Inside a small radio-controlled rover, a shelf has to roof the middle of the battery bay and hold the radio receiver.

The datum is the centre of four post tops, X forward, Y left. The posts are at (±18.5, ±14) and take 2 mm thread-forming screws. A foam pad, 12 × 30 mm, sits underneath, centred 3 mm forward, and presses on the battery. The bay is 31 mm long and 53 mm wide, centred on the datum. Its sides stay open above: the battery's leads come up at X −12.8, Y −21 and −18.5. The receiver is 18 × 11 mm. The deck is 14.5 mm above.

Leads run fore and aft, 6.5 mm above the posts. Five are 0.8 mm thick, at Y −1.5, 0.5, 2.5, 6 and 8. Two are 1.2 mm thick, at Y −12.25 and −9.75. Hold them at X 13 so that a 10 N tug on one does not reach its joint. Two switch leads come down at X −20.3, Y 0 and −3.

Ten a year, dry and indoors.

A flat plate with things standing on it prints well face up, with no support. PLA is stiff enough, and I print it solid because the teeth between the ribs' slots are thin.

The plate is 42 × 34 mm and 1.75 mm thick, so the screw heads lie within its edges. A 14 mm half-round notch in the rear edge lets the switch leads down. The receiver lies in a fence 1 mm high with 0.25 mm play, which locates it; thin double-sided tape holds it down.

Two ribs carry the leads. Each is 4 mm thick, with a slot for each wire, open at the top so that the wires go in from above. The narrower rib is 7 mm long. A 10 N tug acts 4.75 mm above its root, and 47.5 N mm on 7 × 4² / 6 = 18.7 mm³ gives 2.5 MPa across the layers, which solid PLA can take.

A slot exactly as wide as its wire would not squeeze it, so its grip would be nominally nil. Each slot is therefore 0.2 mm wider than its wire, and the wire is glued in with gel cyanoacrylate, once the shelf is screwed down and the leads are plugged in. If the glue wets only half the surface of a 0.8 mm wire, that is π × 0.8 × 4 / 2 = 5 mm², and 10 N gives 2 MPa. On PVC and PLA such glue holds 4 MPa or more; a rib 2 mm thick would ask all of that. Silicone and PTFE do not take the glue, so I ask the wiring's designer for PVC insulation on all seven leads. A wire of each size, glued into a spare print, is to be pulled with 10 N before the shelf is used. The glued leads stay with the shelf: to take it out of the rover, the two switch leads are unsoldered at the switch.

The model, in CadQuery:

```python
"""Shelf. Roofs the middle of the battery bay, carries the receiver in a low fence, and has slots for its leads, the switch's and the battery's."""

import cadquery as cq

PLAY = 0.25  # round the receiver, in its fence
KEEL_Z = 10
POST_D = 6
M2_HOLE = 2.4
PLATE_T = 1.75  # under the heads of the 2 mm thread-forming screws
BAY_X = (-40.5, -9.5)
DOOR_T = 4
BAY_Z = KEEL_Z + DOOR_T
BATTERY = (24, 45, 12)
BATTERY_TOP_Z = BAY_Z + BATTERY[2]
PAD, PAD_SQUEEZE = (12, 30, 3), 1
SHELF_X, SHELF_Z = sum(BAY_X) / 2, BATTERY_TOP_Z + PAD[2] - PAD_SQUEEZE
SHELF, SHELF_HOLES, SHELF_NOTCH_D = (42, 34), (37, 28), 14
RECEIVER = (18, 11, 1)
FENCE_T, FENCE_H = 1, 1
PH = dict(pitch=2, end=1.95, back=1.7, front=2.8, high=6, pin=0.5, hole=0.75)
XH = dict(pitch=2.5, end=2.45, back=2.35, front=3.4, high=7, pin=0.64, hole=1)
ZH = dict(pitch=1.5, end=1.5, back=1.3, front=2.2, high=4.5, pin=0.5, hole=0.73)
PICOBLADE = dict(pitch=1.25, end=1.5, back=2.05, front=1.15, high=4.2, pin=0.32, hole=0.5)
CONNECTORS = {
    "battery": (XH, 2, (-11.5, -11)),
    "receiver": (PH, 3, (-11.5, 0.5)),
    "switch": (ZH, 2, (-11.5, 11)),
    "right motor": (PH, 2, (11.5, -10)),
    "video": (PICOBLADE, 2, (11.5, 0)),
    "left motor": (PH, 2, (11.5, 10)),
}
POWER_WIRE = 1.2
SIGNAL_WIRE = 0.8
SHELF_RUN_Z = 34.5
SWITCH_LANES = (6, 8)
COMB_T, COMB_ABOVE = 4, 2
GLUE_GAP = 0.1  # round each wire, which is glued into its slot
SHELF_COMB_X = -12
SHELF_COMB_Y = (-3.5, 10)
BATTERY_COMB_Y = (-14.5, -7.5)


def comb(x, y, foot, lanes, d, z):
    """A rib across leads that run along X at height z, with a slot for each and its glue."""
    rib = cq.Workplane(origin=(x, sum(y) / 2, foot)).box(
        COMB_T, y[1] - y[0], z + COMB_ABOVE - foot, centered=(True, True, False)
    )
    slots = (
        cq.Workplane(origin=(x, 0, z - d / 2 - GLUE_GAP))
        .pushPoints([(0, lane) for lane in lanes])
        .rect(COMB_T, d + 2 * GLUE_GAP)
        .extrude(d / 2 + GLUE_GAP + COMB_ABOVE)
    )
    return rib.cut(slots)


def socket_pins(series, ways):
    """Where a socket's pins stand along its row, pin 1 first."""
    return [(k - (ways - 1) / 2) * series["pitch"] for k in range(ways)]


def pin_lanes(name):
    """The y of each pin of a connector on the board."""
    series, ways, (_, middle) = CONNECTORS[name]
    return [middle + y for y in socket_pins(series, ways)]


lanes = [*pin_lanes("receiver"), *SWITCH_LANES]
plate = (
    cq.Workplane()
    .box(*SHELF, PLATE_T, centered=(True, True, False))
    .edges("|Z")
    .fillet(POST_D / 2)
    .faces(">Z")
    .workplane(origin=(0, 0, 0))
    .rarray(*SHELF_HOLES, 2, 2)
    .hole(M2_HOLE)
    .moveTo(-SHELF[0] / 2, 0)  # a way for the switch's leads
    .circle(SHELF_NOTCH_D / 2)
    .cutThruAll()
)
fence = (
    cq.Workplane(origin=(0, 0, PLATE_T))
    .rect(RECEIVER[0] + 2 * (PLAY + FENCE_T), RECEIVER[1] + 2 * (PLAY + FENCE_T))
    .rect(RECEIVER[0] + 2 * PLAY, RECEIVER[1] + 2 * PLAY)
    .extrude(FENCE_H)
)
shelf = (
    plate.union(fence)
    .union(comb(SHELF_COMB_X - SHELF_X, SHELF_COMB_Y, PLATE_T, lanes, SIGNAL_WIRE, SHELF_RUN_Z - SHELF_Z))
    .union(comb(SHELF_COMB_X - SHELF_X, BATTERY_COMB_Y, PLATE_T, pin_lanes("battery"), POWER_WIRE, SHELF_RUN_Z - SHELF_Z))
)

result = shelf
```
